A free-turning roller in a mecanum wheel needs a fixed axle. Measured from the roller's middle, two full-width needle bearings for a 16 mm shaft, without inner rings, run from 42.3 to 58.3 mm on each side; a spacer with a 12 mm bore is pressed on each end, rests against the axle at 61 mm, ends at 72 mm and is held in the wheel from 64.5 mm outward. An M8 rod passes through the middle and clamps the wheel's side plates against the spacers' ends. One bearing may take 3 kN, indoors and with little care; 1,280 axles are needed a year.

With no inner rings, the needles roll on the axle itself, and that settles the material. It is 16MnCr5, turned, case-hardened 0.5 mm deep to 60 HRC, and ground to 15.995 mm on the track.

The ends step down to 12.03 mm, a 0.03 mm press fit for the spacers, and the steps at 61 mm are their shoulders. The axle is 143 mm long, so each end stops 0.5 mm short of the spacer's outer face. The clamping force therefore goes through the spacers and never bears on the axle's tip.

An 8.2 mm bore clears the rod. The weak section is the hollow neck. With the support taken at 68 mm, 3 kN at one bearing bends it by 2,610 N x 7 mm = 18 N m, or about 136 MPa, well within the steel's core strength.

The model, in FreeCAD:

```python
"""Roller axle."""

import FreeCAD as App
import Part
from FreeCAD import Vector

EDGE = 0.5  # lead-in chamfer
CORE_HALF = 61
SLEEVE_D, SLEEVE_HALF, SLEEVE_BORE, SLEEVE_SEAT = 15.995, 71.5, 8.2, 12.03  # the needles' track is ground to h6, and the spacers are pressed on

SLEEVE_END = [(SLEEVE_SEAT / 2 - EDGE, SLEEVE_HALF), (SLEEVE_SEAT / 2, SLEEVE_HALF - EDGE), (SLEEVE_SEAT / 2, CORE_HALF), (SLEEVE_D / 2 - EDGE, CORE_HALF), (SLEEVE_D / 2, CORE_HALF - EDGE)]
profile = [(SLEEVE_BORE / 2, SLEEVE_HALF), *SLEEVE_END, *[(r, -z) for r, z in SLEEVE_END[::-1]], (SLEEVE_BORE / 2, -SLEEVE_HALF)]

points = [Vector(r, 0, z) for r, z in profile]
face = Part.Face(Part.makePolygon(points + points[:1]))
body = face.revolve(Vector(0, 0, 0), Vector(0, 0, 1), 360)

result = body
Part.show(result)
```
